The front end of a pump motor has to hold the rotor's fixed bearing and offer a NEMA JM face to the pump. In mm, x runs forward from that face; angles are from the top.

- Pump bracket, x = 0: pilot 114.3 × 4 high, four 3/8-16 screws on 149.2 from 45°, entering 12; its flange is 168 across
- Motor shell: 168 outside, 164.4 bore, front end at x = −33
- Four M5 through bolts from behind, on 154 from 45°
- 6206 bearing, 62 outside, x = −28 to −12. A clamp plate behind it, 102 long, is drawn up by two M5 screws from the front, on 87 at the sides
- Shaft: 29.36 from x = −8 forward
- M6 grease nipple on top, M6 relief valve below, both at x = −9

The rotor's air gap is 0.35. Thrust is 950 N rearward, and 1,430 N in the pressure test. Seal drips, damp and dust must stay out of the motor, and a 12 mm finger must find no way in. We make 3,000 a year.

I chose a grey iron sand casting: a hub and a rim joined by a closed web, with the fits turned. Bearing seat and rabbet are cut in one chucking, because any offset between them comes straight out of the 0.35 mm air gap.

The rabbet is 164.36 mm across and 6 mm long, a close slide fit in the shell. The bearing stands 0.2 mm proud of the hub, so the clamp nips its outer ring before it meets the iron. Rearward thrust goes through that clamp into two screws, 715 N each in the test.

Pockets 23 mm deep lighten the front. In the lower half they open at the rim, so drips run out. In the upper half they are shut at the rim and covered by the bracket's flange. All are blind, with 7.5 mm of iron behind them, so neither water nor a finger gets through.

Ribs at top and bottom carry the drilled grease passages to a room in front of the bearing.

The model, in build123d:

```python
"""Drive shield. x = 0 is the NEMA JM face with its pilot and four 3/8-16 holes; the 6206 stands a little proud of the hub, for the clamp to nip."""

from functools import cache
from math import cos, radians, sin
from build123d import *

UNC_38 = (9.525, 1.588)
M5 = (5, 0.8)
M6 = (6, 1.0)
IRON_STOCK = 2.5
POCKET_DRAFT = 1.6
QUARTERS = (45, 135, 225, 315)
JM_PILOT = 114.3
JM_PILOT_H = 4
JM_PCD = 149.2
JM_TAP = 15
JM_NECK_D = 29.36
SHELL_D = 168
SHELL_T = 1.8
SHIELD_L = 33
SHELL_BORE = SHELL_D - 2 * SHELL_T
RABBET_D, RABBET_L = SHELL_BORE - 0.04, 6
VENT_ANGLES, VENT_DEPTH, VENT_W = (91, 106, 121, 165, 195, 239, 254, 269), 23, 14.5
VENT_FLOOR = (62.5, 11.2)    # its radius and width
POCKET_ANGLES, POCKET_R, POCKET_SIZE = (21, 68, 292, 339), 70, (15.5, 26)
FRONT_BEARING, FRONT_SEAT = (30, 62, 16), -12    # 6206; its front side, from the motor's face
WEB_X = FRONT_SEAT - FRONT_BEARING[2]
CLAMP_PCD = 87
CLAMP_ANGLES = (90, 270)
CLAMP_SEAT = -21
CLAMP_NIP = 0.2
GREASE_ROOM_X = -6
RING_LAND_D = 54
CLAMP_RECESS_D = 106
SHIELD_BORE = JM_NECK_D + 0.8
TIE_PCD = 154
TIE_TAP = 10
M5_HOLE = 5.5
FRONT_NIPPLE, REAR_NIPPLE = (0, -9, 57), (14, -12.5, 61)    # angle, x on its shield, length of its passage
NIPPLE_R = 83.2
NIPPLE_SEAT_D = 11
NIPPLE_TAP = 7.5
FRONT_GREASE, REAR_GREASE = ([nipple, (180, *nipple[1:])] for nipple in (FRONT_NIPPLE, REAR_NIPPLE))
UP = (Align.CENTER, Align.CENTER, Align.MIN)
DOWN = (Align.CENTER, Align.CENTER, Align.MAX)


def across(x, way=1):
    """The plane square to the shaft at x; its own x points up."""
    return Plane((x, 0, 0), x_dir=(0, 0, 1), z_dir=(way, 0, 0))


def outward(angle, r=0, x=0):
    """The plane that looks away from the shaft at this angle and radius."""
    way = Vector(0, -sin(radians(angle)), cos(radians(angle)))
    return Plane(way * r + Vector(x, 0, 0), x_dir=(1, 0, 0), z_dir=way)


def meridian(angle):
    """The plane through the shaft at this angle; points on it are (x, radius)."""
    return Plane((0, 0, 0), x_dir=(1, 0, 0), z_dir=(0, -cos(radians(angle)), -sin(radians(angle))))


SEAM = meridian(200)    # round castings are revolved from here, clear of their ribs and holes


def on_circle(x, pcd, angles, way=1):
    """Places on a bolt circle round the shaft, looking along it."""
    return [Plane(outward(a, pcd / 2, x).origin, x_dir=(0, 0, 1), z_dir=(way, 0, 0)).location for a in angles]


def outline(points, plane=Plane.XY):
    """A closed sketch through (u, v) corners; a third number rounds that corner."""
    with BuildSketch(plane) as sketch:
        Polygon(*[p[:2] for p in points], align=None)
        for u, v, radius in (p for p in points if len(p) == 3):
            fillet(sketch.vertices().sort_by_distance((u, v, 0))[0], radius)
    return sketch.sketch


def blend(casting, shape, radius):
    """Adds shape to the casting that is being built, with a fillet round its root."""
    add(shape)
    fillet(casting.edges(Select.NEW), radius)


def pad(length, width, height, draft, corner=0, edge=0):
    """A rib, boss or pocket's sand that stands on z = 0 and narrows by the draft, with rounded corners and top edges."""
    with BuildPart() as block:
        with BuildSketch():
            Rectangle(length, width)
        extrude(amount=height, taper=draft)
        if corner:
            fillet([e for e in block.edges() if e.bounding_box().size.Z > height / 2], corner)
        if edge:
            fillet(block.faces().sort_by(Axis.Z)[-1].edges(), edge)
    return block.part


def drilled(d, depth):
    """A blind hole down -Z, with the drill's point."""
    with BuildPart() as hole:
        revolve(outline([(0, 0), (d / 2, 0), (d / 2, -depth), (0, -depth - 0.3 * d)], Plane.XZ), Axis.Z)
    return hole.part


def tapped(thread, depth, drill_depth=None, drill_d=None):
    """A tapped hole down -Z; the core drill goes 1.5 pitches further, or to drill_depth."""
    d, pitch = thread
    with BuildPart() as hole:
        add(drilled(drill_d or round(d - pitch, 1), drill_depth or depth + 1.5 * pitch))
        Cylinder(d / 2, depth, align=DOWN)
    return hole.part


def vent_pocket():
    """The sand of a pocket that is open to the drive shield's face and rim; u points away from the shaft."""
    rim, depth, (floor, width) = SHELL_D / 2 + 8, VENT_DEPTH + IRON_STOCK + 1, VENT_FLOOR
    with BuildPart() as sand:
        extrude(outline([(floor, -width / 2), (rim, -VENT_W / 2 - 1.2), (rim, VENT_W / 2 + 1.2), (floor, width / 2)]), depth, taper=POCKET_DRAFT)
        fillet([e for e in sand.edges() if e.bounding_box().max.Z > depth / 2], 2)
    return sand.part


@cache
def drive_shield_casting():
    """Hub and rim on a web, lightened by pockets: open to the outside in the lower half, shut in the upper."""
    s, floor, web, end = IRON_STOCK, CLAMP_SEAT + 2, WEB_X - IRON_STOCK, -SHIELD_L - RABBET_L - IRON_STOCK
    r, pilot, bore, land, hole = SHELL_D / 2 + s, JM_PILOT / 2 + s, FRONT_BEARING[1] / 2 - s, RING_LAND_D / 2 - s, SHIELD_BORE / 2 - s
    with BuildPart() as shield:
        revolve(outline([(1, hole - 0.3), (1, 36.5, 2), (floor, 37.2, 3), (floor, 50, 3), (JM_PILOT_H + s, 51), (JM_PILOT_H + s, pilot),
                         (s, pilot + 0.2, 2), (s, r - 0.3), (-VENT_DEPTH, r + 0.6), (end, r - 0.3), (end, 76.5), (web, 76, 3),
                         (web, bore, 2), (FRONT_SEAT - s, bore - 0.5, 2), (FRONT_SEAT - s + 1, land, 2),
                         (GREASE_ROOM_X - s, land - 0.3, 2), (GREASE_ROOM_X - s, hole, 2)], SEAM), Axis.X)
        # the ribs that carry the grease passages, and the through bolts' bosses
        for angle, *_ in FRONT_GREASE:
            blend(shield, across(floor - 2) * (Rot(0, 0, angle) * Pos(44, 0) * pad(22, 14, -floor - 1.5, POCKET_DRAFT, edge=2.5)), 2)
        for place in PolarLocations(TIE_PCD / 2 - 0.5, 4, QUARTERS[0]):
            add(across(web + 1, -1) * (place * pad(14, 14, web + 1 - end, POCKET_DRAFT, 6)))
        mouth = across(s + 1, -1)
        with Locations(*[mouth.location * Rot(0, 0, -angle) for angle in VENT_ANGLES]):
            add(vent_pocket(), mode=Mode.SUBTRACT)
        with Locations(*[mouth.location * Rot(0, 0, angle) * Pos(POCKET_R, 0) for angle in POCKET_ANGLES]):
            add(pad(*POCKET_SIZE, VENT_DEPTH + s + 1, POCKET_DRAFT, 6, 2), mode=Mode.SUBTRACT)
    return shield.part


r, pilot, rabbet, bore = SHELL_D / 2, JM_PILOT / 2, RABBET_D / 2, FRONT_BEARING[1] / 2 + 0.005
end, hub, hole, land = -SHIELD_L - RABBET_L, WEB_X + CLAMP_NIP, SHIELD_BORE / 2, RING_LAND_D / 2
with BuildPart() as shield:
    add(drive_shield_casting())
    revolve(outline([(JM_PILOT_H, hole), (JM_PILOT_H, pilot - 0.5), (JM_PILOT_H - 0.5, pilot), (0, pilot), (0, r, 0.5), (-SHIELD_L, r), (-SHIELD_L, rabbet),
                     (end + 1, rabbet), (end, rabbet - 0.5), (end, CLAMP_RECESS_D / 2), (hub, CLAMP_RECESS_D / 2), (hub, bore + 0.5), (hub + 0.5, bore),
                     (FRONT_SEAT, bore), (FRONT_SEAT, land), (GREASE_ROOM_X, land), (GREASE_ROOM_X, hole)], SEAM),
            Axis.X, mode=Mode.INTERSECT)
    with Locations(*on_circle(end, TIE_PCD, QUARTERS, -1)):
        add(tapped(M5, TIE_TAP), mode=Mode.SUBTRACT)
    with Locations(*on_circle(0, JM_PCD, QUARTERS)):
        add(tapped(UNC_38, JM_TAP), mode=Mode.SUBTRACT)
    with Locations(*on_circle(CLAMP_SEAT, CLAMP_PCD, CLAMP_ANGLES)):
        Cylinder(M5_HOLE / 2, CLAMP_SEAT - WEB_X, align=DOWN, mode=Mode.SUBTRACT)
        Cylinder(NIPPLE_SEAT_D / 2, 4, align=UP, mode=Mode.SUBTRACT)
    for angle, x, length in FRONT_GREASE:
        with Locations(outward(angle, NIPPLE_R, x)):
            add(tapped(M6, NIPPLE_TAP, length), mode=Mode.SUBTRACT)
            Cylinder(NIPPLE_SEAT_D / 2, 3, align=UP, mode=Mode.SUBTRACT)

result = shield.part
```
